- Joins the supply's and the load's neutral wires, 6 to 2/0 AWG, in a meter socket, and bonds them to the box. 200 A at most.
- Datum: centre of the steel platform below (mm).
- Platform: M5 thread at the centre, for a pan-head screw (head 9.5 x 3.7) on a 10 x 1 washer. Two 3 mm pins at y ±10.5 stand 4.8 high.
- Two clamp caps, 27 wide, each with an M8 screw at 5.6 N m (about 3.5 kN). From the screw's axis, a tongue 11 wide and 3.5 thick ends at 10.6 on one side. On the other, a leg lies from 9.1 to 12.6, with a window 18.6 wide whose lower bar pulls up 9.3 below the cap's top. The leg must lock once it rises 1.3.
- Wires lie along y, above the bonding screw.
- Live metal beside it starts 25.5 from the centre. To stay clear of it, the part keeps within a channel 34 wide.
- 50,000 a year.

Both wire places need the same trough, groove and lip, so one extruded section serves them, sawn to 53 mm. 6061-T6 is strong enough for the hooks and cheaper than copper. At the middle, the weakest place, about 190 mm2 remain, or roughly 1 A/mm2 at 200 A.

The trough is 11 mm wide for 2/0 wire. A groove on one side takes the cap's tongue. The lip on the other side ends in a catch 1.3 mm deep, which traps the raised leg.

The caps are wider than their 18 mm wire places, so a notch between the two makes room for their ears.

The bonding screw sits in a 10.6 mm counterbore. Washer and head are 4.7 mm high and end just below the trough's floor, clear of the wires. One screw can't stop the body turning, so it has two 3.4 mm holes for the pins. They share 5.6 N m over 21 mm, about 270 N each. Tin plating keeps the contacts sound.

CAD program (FreeCAD, mm):

```python
"""Neutral body. z = 0 is the top of the clamp caps, 23 above the platform; x and y start at the platform's centre."""

import FreeCAD as App
import Part
from FreeCAD import Vector

M5_CLEAR = 5.5
LUG_L = 18
CAP_DROP = 3.2
TROUGH_R = 5.5
TROUGH_Z = -10
OUTER_WALL, LIP_TOP, LIP_UNDER = 9, -6, -9.3
OVERHANG_X, GROOVE_X, GROOVE_H, BACK_X = -8.5, -10.7, 5.1, -15  # the groove takes the cap's tongue
CAP_T = 3.5
CAP_LEG = OUTER_WALL + 0.1 + CAP_T
CATCH_X, CATCH_W, CATCH_H, CATCH_LEAD = CAP_LEG + 0.2, 1.4, 1.3, 0.5  # the screw lifts the cap's leg behind the lip's catch, which locks it
LIP_X, CATCH_Z = CATCH_X + CATCH_W, LIP_UNDER - CATCH_H
NEUTRAL_L, NEUTRAL_BASE, NOTCH_FLOOR = 53, -23, -11.5
SPOT_D = 10.6
SPOT_Z = -20.3
PIN_FIT = 3.4
PIN_Y = 10.5


def near(solid, *points):
    """The lengthwise edges of a solid that lie nearest to the points (x, z)."""
    return [min(solid.Edges, key=lambda e: e.CenterOfMass.distanceToPoint(Vector(x, 0, z))) for x, z in points]


def trough_section(base, *tail):
    """Section of a lay-in lug; tail lists the corners between the top's inner end and the back."""
    knee = -GROOVE_H - 3
    points = [(-TROUGH_R, TROUGH_Z), (-TROUGH_R, -GROOVE_H), (GROOVE_X, -GROOVE_H),
              (GROOVE_X, 0), (OVERHANG_X, 0), (OVERHANG_X, CAP_DROP), *tail, (BACK_X, knee), (-OUTER_WALL, knee - 5),
              (-OUTER_WALL, base), (OUTER_WALL, base), (OUTER_WALL, LIP_UNDER), (CATCH_X, LIP_UNDER), (CATCH_X, CATCH_Z + CATCH_LEAD),
              (CATCH_X + CATCH_LEAD, CATCH_Z), (LIP_X, CATCH_Z), (LIP_X, LIP_TOP), (TROUGH_R, LIP_TOP), (TROUGH_R, TROUGH_Z)]
    outline = Part.makePolygon([Vector(x, 0, z) for x, z in points])
    trough = Part.Arc(Vector(TROUGH_R, 0, TROUGH_Z), Vector(0, 0, TROUGH_Z - TROUGH_R), Vector(-TROUGH_R, 0, TROUGH_Z))
    return Part.Face(Part.Wire(outline.Edges + [trough.toShape()]))


def neutral_section():
    return trough_section(NEUTRAL_BASE, (BACK_X, CAP_DROP))


section = neutral_section()
section.translate(Vector(0, -NEUTRAL_L / 2, 0))
neutral = section.extrude(Vector(0, NEUTRAL_L, 0))

knee = -GROOVE_H - 3
neutral = neutral.makeFillet(3, near(neutral, (-OUTER_WALL, NEUTRAL_BASE), (OUTER_WALL, NEUTRAL_BASE),
                                     (BACK_X, knee), (-OUTER_WALL, knee - 5)))
neutral = neutral.makeFillet(0.4, near(neutral, (LIP_X, CATCH_Z), (LIP_X, LIP_TOP), (TROUGH_R, LIP_TOP),
                                       (-TROUGH_R, -GROOVE_H), (OVERHANG_X, CAP_DROP), (BACK_X, CAP_DROP)))

notch_w = NEUTRAL_L - 2 * LUG_L
neutral = neutral.cut(Part.makeBox(2 * LIP_X, notch_w, -NOTCH_FLOOR, Vector(0, -notch_w / 2, NOTCH_FLOOR)))  # room for the caps' ears
neutral = neutral.cut(Part.makeCylinder(SPOT_D / 2, -SPOT_Z, Vector(0, 0, SPOT_Z)))
for y, d in ((0, M5_CLEAR), (-PIN_Y, PIN_FIT), (PIN_Y, PIN_FIT)):
    neutral = neutral.cut(Part.makeCylinder(d / 2, 1 - NEUTRAL_BASE, Vector(0, y, NEUTRAL_BASE - 1)))

result = neutral.removeSplitter()
Part.show(result)
```
